Lower half of the body shell of a six-arm drone; 40 a year. Datum: centre of its underside, z up, y astern.

- Below: a box with a seal round a 530 × 710 mm passage, and M5 threads at x = 0, ±235, y = ±375.
- Above: a roof shell meets it at z = 306. The outline there is a superellipse 732 × 1,330 mm, exponent 3.6.
- Inside: a six-cornered metal frame, 615 mm across, from z = 95 to 233.
- Six arm tubes, 101.6 mm across, leave it at 60° steps, one straight ahead. Their axes are at z = 164 at 220 mm from the centre, and rise 4.5° outward. They flex in flight and must not touch the shell. Fairings are bonded on round them.
- Load: its own weight, the roof's, and rotor wash. Rain, spray and sun.

A big shell with little load, at 40 a year, suits ABS sheet formed over one raised tool, with 3 mm walls. Bare ABS turns brittle in the sun, so the shell is painted once it is bonded.

It is formed upside down. Every level is wider than the one below, and the sides lean at least 2° and the corners nearly 2°, so the shell lifts off the tool. The bottom edge is well rounded, which keeps the sheet from thinning there.

The floor keeps a rim round the 530 × 710 mm opening. It covers the seal and takes six 5.5 mm screw holes.

The arms decide the other holes:
- Front and rear arms leave nearly square to the wall, so 120 mm holes on their axes leave 9 mm round the tube.
- The four side arms cross the wall 30° off square. There the tube's outline is 101.6 / cos 30° = 117 mm long, so these holes are 140 mm. They are cut straight in from the side, which a hole saw in a jig can do.

The part in build123d (millimetres):

```python
"""Tub. The origin lies 760 below the centre of its underside."""

import math
from bisect import bisect
from itertools import accumulate
from build123d import *

ROTOR_R, POD_Z = 1900, 1045
ARM_ANGLES = [-90 + 60 * k for k in range(6)]
DIHEDRAL = 4.5
CLEAR = {3: 3.4, 4: 4.5, 5: 5.5, 6: 6.6, 8: 9, 10: 11}
SLEEVE_X = -140
MOUTH_R = ROTOR_R + SLEEVE_X
ARM_L = 1076
ARM_TIP_S = 8
ARM_ROOT_S = ARM_TIP_S - ARM_L
ARM_SEAL_GAP = 7
SHELL_T = 3
TUB_Z = 760
SEAM_Z = 1066
TUB = [(TUB_Z, 284, 554, 4, 0), (763, 312, 583, 4, 0), (776, 334, 608, 4, 0), (805, 348, 632, 3.9, 0), (865, 355, 645, 3.8, 0), (965, 361, 656, 3.7, 0), (1066, 366, 665, 3.6, 0), (1100, 368, 668, 3.6, 0)]
WELL, WELL_CORNER = (530, 710), 15  # the way from box to body
TUB_SCREWS = [(x, y) for x in (-235, 0, 235) for y in (-375, 375)]
FAIRING_BORE, SIDE_HOLE_D, SIDE_HOLE_AT = 120, 140, (360, 208, 939)  # the arm tubes clear the front and rear holes by 9, and the side holes by just over 7 at the tightest point
FAIRING_MOUTH_S = ARM_ROOT_S - ARM_SEAL_GAP


def bore(d, start, way, depth):
    return Solid.make_cylinder(d / 2, depth, Plane(start, z_dir=way))


def oval(z, a, b, n, y=0):
    """A plan outline, 2a wide and 2b long. n: 2 is an ellipse, 4 nearly square."""
    fine = [Vector(a * abs(math.cos(t)) ** (2 / n), b * math.sin(t) ** (2 / n)) for t in (k * math.pi / 400 for k in range(201))]
    run = [0, *accumulate((q - p).length for p, q in zip(fine, fine[1:]))]
    spots = [(min(bisect(run, s := run[-1] * k / 10) - 1, 199), s) for k in range(11)]
    quarter = [fine[i] + (fine[i + 1] - fine[i]) * ((s - run[i]) / (run[i + 1] - run[i])) for i, s in spots]
    half = [(p.X, p.Y) for p in quarter[:-1]] + [(-p.X, p.Y) for p in quarter[:0:-1]]
    return Wire([Edge.make_spline([Vector(s * u, y + s * v, z) for s in (1, -1) for u, v in half], periodic=True, parameters=list(range(41)))])


def even(rows, count):
    """Rows at even steps, on curves that pass through the given ones and never overshoot them."""
    steps = [math.hypot(b[0] - a[0], b[1] - a[1]) for a, b in zip(rows, rows[1:])]
    rates = [[(v - u) / h for u, v in zip(a, b)] for a, b, h in zip(rows, rows[1:], steps)]
    slopes = [rates[0], *([2 * p * q / (p + q) if p * q > 0 else 0 for p, q in zip(a, b)] for a, b in zip(rates, rates[1:])), rates[-1]]
    out = []
    for i in range(count):
        s, k = i * sum(steps) / (count - 1), 0
        while k < len(steps) - 1 and s > steps[k]:
            s, k = s - steps[k], k + 1
        t, h = s / steps[k], steps[k]
        out.append([(1 + 2 * t) * (1 - t) ** 2 * a + t * (1 - t) ** 2 * h * p + t * t * (3 - 2 * t) * b + t * t * (t - 1) * h * q
                    for a, b, p, q in zip(rows[k], rows[k + 1], slopes[k], slopes[k + 1])])
    return out


def hull(rows, wall=0, count=24):
    """A smooth solid through plan outlines; with wall, the room inside it."""
    rows, outlines = even(rows, count), []
    for k, (z, a, b, *rest) in enumerate(rows):
        p, q = rows[max(k - 1, 0)], rows[min(k + 1, count - 1)]
        lean = math.atan2(q[1] - p[1], q[0] - p[0])
        outlines.append(oval(z + wall * math.sin(lean), a - wall * math.cos(lean), b - wall * math.cos(lean), *rest))
    return Solid.make_loft(outlines)


def layer(z0, z1):
    return Solid.make_box(2000, 2000, z1 - z0, Plane((-1000, -1000, z0)))


def on_arm(angle, s=0):
    """z outward along the arm, x down, y across."""
    return Rot(0, 0, angle) * Pos(MOUTH_R, 0, POD_Z) * Rot(0, 90 - DIHEDRAL, 0) * Pos(0, 0, s)


ARM_HOLES = [(FAIRING_BORE, (p := on_arm(a, FAIRING_MOUTH_S - 7)).position, -Plane(p).z_dir, 50) for a in ARM_ANGLES[::3]] + [
    (SIDE_HOLE_D, Vector(i * (SIDE_HOLE_AT[0] + 15), j * SIDE_HOLE_AT[1], SIDE_HOLE_AT[2]), Vector(-i, 0, 0), 45) for i in (-1, 1) for j in (-1, 1)]

with BuildPart() as tub:
    add(hull(TUB) & layer(0, SEAM_Z))
    add(hull(TUB, SHELL_T), mode=Mode.SUBTRACT)
    with BuildSketch(Plane.XY.offset(TUB_Z)):
        RectangleRounded(*WELL, WELL_CORNER)
        with Locations(*TUB_SCREWS):
            Circle(CLEAR[5] / 2)
    extrude(amount=2 * SHELL_T, both=True, mode=Mode.SUBTRACT)
    add([bore(*hole) for hole in ARM_HOLES], mode=Mode.SUBTRACT)

result = tub.part
```
